The propeller of an underwater thruster turns on a fixed stainless pin, in the water around it. It needs a plain bearing at each end of its hub.

- Pin: 4.85 mm diameter.
- Hub: 7 mm bore, 20.4 mm long, open at both ends, turning with the bearings.
- Fixed thrust faces: one 1.6 mm beyond each end of the hub, 14 mm across or more, both stainless, polished on the side that takes the thrust astern.
- Total end play 0.2 mm, shared by both ends.
- Thrust 15 N in either direction; 5,700 rpm.
- Lubricated by fresh or sea water only, which must reach pin and thrust faces.
- 600 a year, two for each of three thrusters.

Water is the only lubricant, so I use acetal, in a PTFE-filled bearing grade. A flanged bush takes radial load and thrust in one piece, and the same piece serves both ends.

The flange is 14 mm across and 1.5 mm thick, which leaves 0.1 mm of play at each end. After its grooves it keeps about 105 mm², so 15 N gives 0.14 MPa. Two grooves, 1.6 mm wide and 0.6 mm deep, cross the flange and carry water to the pin and over the thrust face.

The body is 7.06 mm for a press fit in the 7 mm hub. It is 8 mm long, so two of them leave a 4.4 mm gap in the middle of the hub. The bore is reamed to 5 mm, 0.15 mm over the pin: pressing in closes it, and acetal swells a little in water. Turning from bar does the whole shape except the grooves, which are milled.

The part in CadQuery (millimetres):

```python
"""Bush. One is pressed into each end of the hub; their grooved flanges take the thrust, ahead and astern, on the fixed faces."""

import cadquery as cq

BUSH_D, BUSH_GRIP, BUSH_BORE, BUSH_L, BUSH_FLANGE, WATER_GROOVE = 7, 0.06, 5, 9.5, (14, 1.5), (1.6, 0.6)

flange, t = BUSH_FLANGE
bush = (
    cq.Workplane("XY")
    .circle(flange / 2)
    .extrude(t)
    .faces(">Z")
    .workplane()
    .circle((BUSH_D + BUSH_GRIP) / 2)
    .extrude(BUSH_L - t)
    .faces(">Z")
    .edges()
    .chamfer(0.3)
    .faces(">Z")
    .workplane()
    .hole(BUSH_BORE)
)

groove = cq.Workplane("XY").box(2 * flange, *WATER_GROOVE, centered=(True, True, False))
bush = bush.cut(groove).cut(groove.rotate((0, 0, 0), (0, 0, 1), 90))

result = bush
```
